Design the top half of a 56 g indoor drone's airframe, 200,000 a year, to cover its electronics, guard four 40 mm propellers at (±39, ±28.5) and survive 1 m drops (mm; y aft from the rotors' middle, z up from the ground). The lower frame meets it at z 24 outside and z 21 in the 46 mm throats, with eight six-sided sockets, 1.21 across flats, 27.3 from the rotor axes at 66° endward and 45° inward of outboard; 1.4 screws rise through its floor, top at z 19.05, at (±19.5, 0) inside collars of 3.1 bore, (±43.5, 0), (±13.6, -40.6) and (±12.4, 40). Beneath the spine go a lamp board, top at z 30, with screws at (0, -0.5) and (0, 28) and a 2.1 high power switch at (0, 7.5), and a 13 x 11.6 x 0.5 window at y 18.5, tilted 4° aft, on a 13.1 x 11.7 light baffle that stands on the board; a separate cover takes the nose above z 30 ahead of y -6, and down to z 24 ahead of y -46.7.

Drops and mass decide the material: polypropylene, injection moulded at 0.75 mm, bends where a stiffer plastic would crack. Everything inside opens downward, so one core forms it.

Each throat opens upward through a 5 mm radius, which leads air in and stiffens the rim. The deck blends into the fuselage with 4 mm radii.

Screw bosses are 2.9 mm across; eight reach down to the frame's floor and two to the lamp board. Eight round pegs of 1.3 mm crush the sockets' flats by 0.09 mm, so the rims stay in line between screws.

The power key is part of the shell. A 0.45 mm ring slot frees a round tongue on a 70° neck, thinned to about 0.55 mm so that it bends. A bar 0.6 mm wide, sunk along the neck as a mark, leaves only 0.2 to 0.3 mm under it, as thin as a moulded polypropylene hinge. A pin under it ends 0.15 mm above the switch.

The window lies under a lip that overlaps it by 0.5 mm all round, so it can't be pushed out from inside. At the rear edge of the nose opening a small lip carries the neighbouring cover.

The model, in FreeCAD:

```python
"""Upper shell."""

import math
import FreeCAD as App
import Part
from FreeCAD import Vector

WALL = 0.9  # nose cover and ribs
FRAME_WALL = 0.75  # frame, upper shell and belly are polypropylene, for its weight and for knocks, and so shrink alike
DRAFT = 0.7
GAP = 0.1  # between mouldings that only lie side by side
ROTOR_X, ROTOR_Y = 39, 28.5
RING_R = 29
THROAT_R = 23
BELL_R = 5
DECK_Z, SEAM_Z, THROAT_SEAM_Z, FLOOR_Z = 25.5, 24, 21, 18.3
FLOOR_TOP = FLOOR_Z + FRAME_WALL
ROOT_Y, ROOT_R, NOTCH_R, BLEND_R = 46.7, 1.5, 3, 4
ROTORS = [(ROTOR_X, -ROTOR_Y), (-ROTOR_X, -ROTOR_Y), (-ROTOR_X, ROTOR_Y), (ROTOR_X, ROTOR_Y)]
LUGS = {-ROTOR_Y: (-66, 45), ROTOR_Y: (66, -45)}
PEG_R = 27.3
PEG_D = 1.3
PEG_L = 2.6
PEG_LEAD = 0.35  # on the peg's tip and on the socket's mouth
HOOD = [(-40, 15, -50.9, 19, 11.5, 0.3, 14.5, 1.9, 14.9),
        (-39.5, 16, -50.7, 24.5, 11.5, 0.3, 14.5, 2.1, 14.9),
        (-38.5, 16.6, -49.3, 30, 11.6, 0.5, 14.5, 2.6, 14.9),
        (-37, 17, -45.5, 33.8, 11.7, 0.7, 14.6, 3.2, 14.9),
        (-34, 17, -39, 35.7, 11.8, 1, 14.7, 3.9, 15),
        (-28, 17, -30, 36.5, 11.9, 1.3, 14.8, 4.5, 15),
        (-18, 17, -18, 36.8, 11.9, 1.3, 14.9, 5, 15.1),
        (-6, 17, -6, 36.7, 11.9, 1.3, 14.9, 5, 15.1),
        (8, 17, 8, 36.4, 11.5, 1.2, 14.8, 5.5, 15.1),
        (22, 17, 22, 35.7, 10.6, 1.1, 14.5, 6, 15),
        (36, 17, 36, 33.9, 9.5, 1, 13.9, 6, 14.7),
        (50, 17, 50, 30.6, 8.3, 1, 13, 5.5, 14.2)]
COVER_Y = -6
COVER_Z = 30
TAIL_LEAN = 17
SPINE_Z, CROWN_R = 38, 55  # across the seam of the nose cover
PANEL_Y, PANEL_Z, PANEL_TILT = 18.5, 37.1, 4
PANEL_W, PANEL_L, PANEL_FRAME, PANEL_LIP, SHEET_T, CORNER_R = 12, 10.6, 1.3, 0.55, 0.5, 0.6
PANEL_LAP = 0.5  # the window reaches so far under the frame's lip
KEY_Y, KEY_R, KEY_SLOT, KEY_NECK = 6, 2.8, 0.45, 70
KEY_UNDER_Z = 37.15
KEY_SLOPE = 2.2
KEY_ROOT_Y = 1.6
PLUNGER_Y, PLUNGER_D, PLUNGER_GAP, SWITCH_H = 7.5, 1.5, 0.15, 2.1  # Panasonic EVQP2 switch, 0.25 of travel
PINHOLE, PINHOLE_D = (14.4, 44), 1
SCREW_L = 5
PILOT_D = 1.1
BOSS_D = 2.9
WEB_SCREWS = [(side * x, 0) for x in (19.5, 43.5) for side in (1, -1)]
GUARD_SCREWS = [(side * 13.6, -40.6) for side in (1, -1)]  # at the roots of the front rings
TAIL_SCREWS = [(side * 12.4, 40) for side in (1, -1)]
LAMP_T = 0.8
LAMP_Z = 29.2
LAMP_TOP = LAMP_Z + LAMP_T
LAMP_SCREWS = [(0, -0.5), (0, 28)]


def tan(degrees):
    return math.tan(math.radians(degrees))


def polar(radius, degrees):
    return Vector(radius * math.cos(math.radians(degrees)), radius * math.sin(math.radians(degrees)), 0)


def toward(start, target, distance):
    """The point at a distance from start on the way to target."""
    way = target - start
    return start + way * (distance / way.Length)


def arc(start, middle, end):
    return Part.Arc(start, middle, end).toShape()


def bezier(*poles):
    curve = Part.BezierCurve()
    curve.setPoles(list(poles))
    return curve.toShape()


def block(x, y, z):
    """A block between two values on each axis."""
    return Part.makeBox(x[1] - x[0], y[1] - y[0], z[1] - z[0], Vector(x[0], y[0], z[0]))


def post(d, z0, z1):
    """A round post or core pin, d across at its tip z1, that thickens toward its root z0."""
    root = d / 2 + abs(z1 - z0) * tan(DRAFT)
    if z1 > z0:
        return Part.makeCone(root, d / 2, z1 - z0, Vector(0, 0, z0))
    return Part.makeCone(d / 2, root, z0 - z1, Vector(0, 0, z1))


def pilot_hole(foot):
    """For a screw that enters at the height foot and points up."""
    return post(PILOT_D - 0.06, foot, foot + SCREW_L)


def turned(profile):
    """A solid of revolution about z through (radius, z) points."""
    points = [Vector(r, 0, z) for r, z in profile]
    face = Part.Face(Part.makePolygon(points + points[:1]))
    return face.revolve(Vector(0, 0, 0), Vector(0, 0, 1), 360)


def prism(profile, half_width):
    """A polygon through (y, z) points, drawn out to both sides."""
    points = [Vector(-half_width, y, z) for y, z in profile]
    return Part.Face(Part.makePolygon(points + points[:1])).extrude(Vector(2 * half_width, 0, 0))


def rounded_rectangle(width, length, radius, y=0):
    """A face in the XY plane, centred on (0, y)."""
    arcs = []
    for i, (sx, sy) in enumerate(((1, 1), (-1, 1), (-1, -1), (1, -1))):
        centre = Vector(sx * (width / 2 - radius), y + sy * (length / 2 - radius), 0)
        arcs.append([centre + polar(radius, 90 * i + turn) for turn in (0, 45, 90)])
    edges = []
    for i, points in enumerate(arcs):
        edges.append(arc(*points))
        edges.append(Part.makeLine(points[2], arcs[(i + 1) % 4][0]))
    return Part.Face(Part.Wire(edges))


def on_rings(angles):
    """A place on each ring's axis for each of its angles, with x pointing along that angle."""
    return [App.Placement(Vector(x, y, 0), App.Rotation(Vector(0, 0, 1), a if x > 0 else 180 - a))
            for x, y in ROTORS for a in angles[y]]


def hood(inset=0):
    """The upper fuselage: a crowned spine and two shoulders, which fan round the nose."""
    sections = []
    for foot_y, foot_z, y, z, spine, crown, knee, drop, foot in HOOD:
        height = math.hypot(y - foot_y, z - foot_z)

        def at(across, up):
            return Vector(across, foot_y + up * (y - foot_y) / height, foot_z + up * (z - foot_z) / height)

        crease = [at(side * (spine - 0.55 * inset), height - inset) for side in (1, -1)]
        bend = [at(side * (knee - inset), height - drop - 0.3 * inset) for side in (1, -1)]
        base = [at(side * (foot - inset), 0) for side in (1, -1)]
        sections.append(Part.Wire([bezier(base[0], bend[0], bend[0], crease[0]),
                                   arc(crease[0], at(0, height + crown - inset), crease[1]),
                                   bezier(crease[1], bend[1], bend[1], base[1]),
                                   Part.makeLine(base[1], base[0])]))
    return Part.makeLoft(sections, True, False, False, 8)


def deck_plan(inset=0):
    """The four rings and the web between them, seen from above."""
    ring = Vector(ROTOR_X, ROTOR_Y, 0)
    root = Vector(ROTOR_X - math.sqrt((RING_R + ROOT_R) ** 2 - (ROOT_Y + ROOT_R - ROTOR_Y) ** 2), ROOT_Y + ROOT_R, 0)
    notch = Vector(ROTOR_X + math.sqrt((RING_R + NOTCH_R) ** 2 - ROTOR_Y ** 2), 0, 0)
    root_start = Vector(root.x, ROOT_Y - inset, 0)
    root_end = toward(ring, root, RING_R - inset)
    root_middle = toward(root, (root_start + root_end) * 0.5, ROOT_R + inset)
    far = toward(ring, ring * 2, RING_R - inset)
    end = toward(ring, notch, RING_R - inset)

    def corner_arc(points, sx, sy):
        return arc(*[Vector(sx * p.x, sy * p.y, 0) for p in points])

    root_arc = (root_start, root_middle, root_end)
    rim_arc = (root_end, far, end)
    notch_arc = (end, Vector(notch.x - NOTCH_R - inset, 0, 0), Vector(end.x, -end.y, 0))
    edges = []
    for s in (1, -1):
        edges += [corner_arc(root_arc, s, s),
                  corner_arc(rim_arc, s, s),
                  corner_arc(notch_arc, s, s),
                  corner_arc(rim_arc, s, -s),
                  corner_arc(root_arc, s, -s),
                  Part.makeLine(Vector(s * root.x, -s * (ROOT_Y - inset), 0),
                                Vector(-s * root.x, -s * (ROOT_Y - inset), 0))]
    return Part.Face(Part.Wire(edges))


def upper_skin(inset=0):
    """Deck, bell mouths and hood, blended into one body."""
    centre = Vector(THROAT_R + BELL_R, 0, DECK_Z - BELL_R)
    r = BELL_R - inset
    lip_top = centre + Vector(0, 0, r)
    lip_end = centre - Vector(r, 0, 0)
    lip = arc(lip_end, centre + Vector(-r * math.sqrt(0.5), 0, r * math.sqrt(0.5)), lip_top)
    sides = Part.makePolygon([lip_top, Vector(THROAT_R + BELL_R, 0, DECK_Z + 1), Vector(0, 0, DECK_Z + 1),
                              Vector(0, 0, FLOOR_Z), Vector(THROAT_R + inset, 0, FLOOR_Z), lip_end])
    bell = Part.Face(Part.Wire([lip] + sides.Edges)).revolve(Vector(0, 0, 0), Vector(0, 0, 1), 360)

    base, end = THROAT_SEAM_Z - 0.3, ROOT_Y + 1.5
    half_x, half_y = ROTOR_X + RING_R + 2, ROTOR_Y + RING_R + 2
    part = block((-half_x, half_x), (-half_y, half_y), (base, DECK_Z - inset))
    part = part.cut([block((-17.6, 17.6), y, (base - 1, DECK_Z + 1)) for y in ((end, end + 20), (-end - 20, -end))])
    part = part.cut([bell.transformed(place.toMatrix()) for place in on_rings({-ROTOR_Y: (0,), ROTOR_Y: (0,)})])
    part = part.fuse(hood(inset))

    def is_blended(edge):
        first, last = edge.FirstParameter, edge.LastParameter
        start, middle, stop = [edge.valueAt(p) for p in (first, (first + last) / 2, last)]
        return (12 < abs(middle.x) < 15.5 and THROAT_SEAM_Z < middle.z < DECK_Z + 0.01
                and abs(start.y - stop.y) > 0.1 and max(abs(start.y), abs(stop.y)) < end + 0.01)

    part = part.makeFillet(BLEND_R + inset, [e for e in part.Edges if is_blended(e)])

    plan = deck_plan(inset).translated(Vector(0, 0, base - 0.2)).extrude(Vector(0, 0, 20))
    if inset:
        nose = block((inset - 13.6, 13.6 - inset), (-ROOT_Y - 2, -ROOT_Y + 2), (base - 0.2, base + 19.8))
        plan = plan.fuse(nose).removeSplitter()
    part = part.common(plan)
    tail = ROOT_Y - 1.05 * inset + 0.1
    return part.cut(prism([(tail, DECK_Z), (tail - 12 * tan(TAIL_LEAN), DECK_Z + 12), (tail, DECK_Z + 12)], 16))


def cover_zone():
    """All that lies on the nose cover's side of its seam."""
    return prism([(-60, SEAM_Z), (-ROOT_Y - 0.05, SEAM_Z), (-ROOT_Y + 0.5, COVER_Z),
                  (COVER_Y - 0.3, COVER_Z), (COVER_Y + 0.4, 41), (-60, 41)], 15.6)


def panel_block(grow, down, depth):
    """The status panel's outline, grown to all sides and drawn down from its tilted plane."""
    face = rounded_rectangle(PANEL_W + 2 * grow, PANEL_L + 2 * grow, CORNER_R + grow / 2)
    face.Placement = App.Placement(Vector(0, PANEL_Y, PANEL_Z - down), App.Rotation(Vector(1, 0, 0), -PANEL_TILT))
    return face.extrude(Vector(0, 0, -depth))


def make_upper_shell():
    floor_screws = WEB_SCREWS + TAIL_SCREWS + GUARD_SCREWS
    screw_feet = ((floor_screws, FLOOR_TOP), (LAMP_SCREWS, LAMP_TOP))
    posts = [post(BOSS_D, 39, foot).translated(Vector(x, y, 0)) for places, foot in screw_feet for x, y in places]
    posts.append(post(PLUNGER_D, 39, LAMP_TOP + SWITCH_H + PLUNGER_GAP).translated(Vector(0, PLUNGER_Y, 0)))
    bosses = Part.makeCompound(posts).common(upper_skin(FRAME_WALL / 2))
    bosses = bosses.fuse([post(BOSS_D + 0.04, THROAT_SEAM_Z + 0.5, FLOOR_TOP).translated(Vector(x, y, 0))
                          for x, y in floor_screws])

    underside = block((-75, 75), (-65, 65), (10, SEAM_Z))
    underside = underside.cut([Part.makeCylinder(PEG_R, 5, Vector(x, y, THROAT_SEAM_Z)) for x, y in ROTORS])

    shell = upper_skin().cut(upper_skin(FRAME_WALL))
    # the power key is thinned to bend
    length = KEY_Y + KEY_R + 0.3 - KEY_ROOT_Y
    thinned = rounded_rectangle(2 * KEY_R + 0.6, length, KEY_R, KEY_R + 0.3 - length / 2)
    thinned.Placement = App.Placement(Vector(0, KEY_Y, KEY_UNDER_Z), App.Rotation(Vector(1, 0, 0), -KEY_SLOPE))
    shell = shell.cut(thinned.extrude(Vector(0, 0, -2)))
    shell = shell.cut(underside)
    shell = shell.fuse(bosses)
    shell = shell.cut(cover_zone())

    # Lip that carries the nose cover's rear edge
    lips = []
    for outer, start in ((WALL + 0.15, COVER_Y - 1.5), (FRAME_WALL / 2, COVER_Y + 0.2)):
        centre, back = Vector(0, start, SPINE_Z - CROWN_R), COVER_Y + 1.2
        lip = Part.makeCylinder(CROWN_R - outer, back - start, centre, Vector(0, 1, 0))
        lip = lip.cut(Part.makeCylinder(CROWN_R - 2 * WALL - 0.15, back - start, centre, Vector(0, 1, 0)))
        lips.append(lip.common(block((-7, 7), (start - 1, back + 1), (SPINE_Z - 4, SPINE_Z + 4))))
    shell = shell.fuse(lips[0].fuse(lips[1]).removeSplitter())

    # Pegs for the lugs
    peg = turned([(0, SEAM_Z - PEG_L), (PEG_D / 2 - PEG_LEAD, SEAM_Z - PEG_L), (PEG_D / 2, SEAM_Z - PEG_L + 0.6),
                  (PEG_D / 2, SEAM_Z + GAP), (PEG_D, SEAM_Z + GAP), (PEG_D, DECK_Z - 0.6), (0, DECK_Z - 0.6)])
    peg = peg.translated(Vector(PEG_R, 0, 0))
    shell = shell.fuse([peg.transformed(place.toMatrix()) for place in on_rings(LUGS)])
    shell = shell.cut([pilot_hole(foot).translated(Vector(x, y, 0)) for places, foot in screw_feet for x, y in places])

    # Status panel: a frame, its opening, and under its lip a recess for the window and the baffle
    shell = shell.fuse(panel_block(PANEL_FRAME, 0, PANEL_LIP + SHEET_T + FRAME_WALL))
    shell = shell.cut(panel_block(0, -1, 3))
    shell = shell.cut(panel_block(PANEL_LAP + GAP, PANEL_LIP, 3))

    # Power key: a tongue cut free by a ring slot, with a bar sunk into its neck
    r, start, stop = KEY_R - KEY_SLOT, -90 + KEY_NECK / 2, 270 - KEY_NECK / 2
    slot = Part.Face(Part.Wire([arc(polar(KEY_R, start), polar(KEY_R, 90), polar(KEY_R, stop)),
                                Part.makeLine(polar(KEY_R, stop), polar(r, stop)),
                                arc(polar(r, stop), polar(r, 90), polar(r, start)),
                                Part.makeLine(polar(r, start), polar(KEY_R, start))]))
    shell = shell.cut(slot.translated(Vector(0, KEY_Y, SPINE_Z - 3)).extrude(Vector(0, 0, 4)))
    bar = Part.Face(Part.Wire([arc(Vector(0.3, 1.1, 0), Vector(0, 1.4, 0), Vector(-0.3, 1.1, 0)),
                               Part.makeLine(Vector(-0.3, 1.1, 0), Vector(-0.3, -1.1, 0)),
                               arc(Vector(-0.3, -1.1, 0), Vector(0, -1.4, 0), Vector(0.3, -1.1, 0)),
                               Part.makeLine(Vector(0.3, -1.1, 0), Vector(0.3, 1.1, 0))]))
    shell = shell.cut(bar.translated(Vector(0, KEY_Y - 1.1, SPINE_Z - 0.55)).extrude(Vector(0, 0, 1)))
    shell = shell.cut([Part.makeCylinder(PINHOLE_D / 2, 5, Vector(side * PINHOLE[0], PINHOLE[1], SEAM_Z))
                       for side in (1, -1)])
    return shell.removeSplitter()


result = make_upper_shell()
Part.show(result)
```
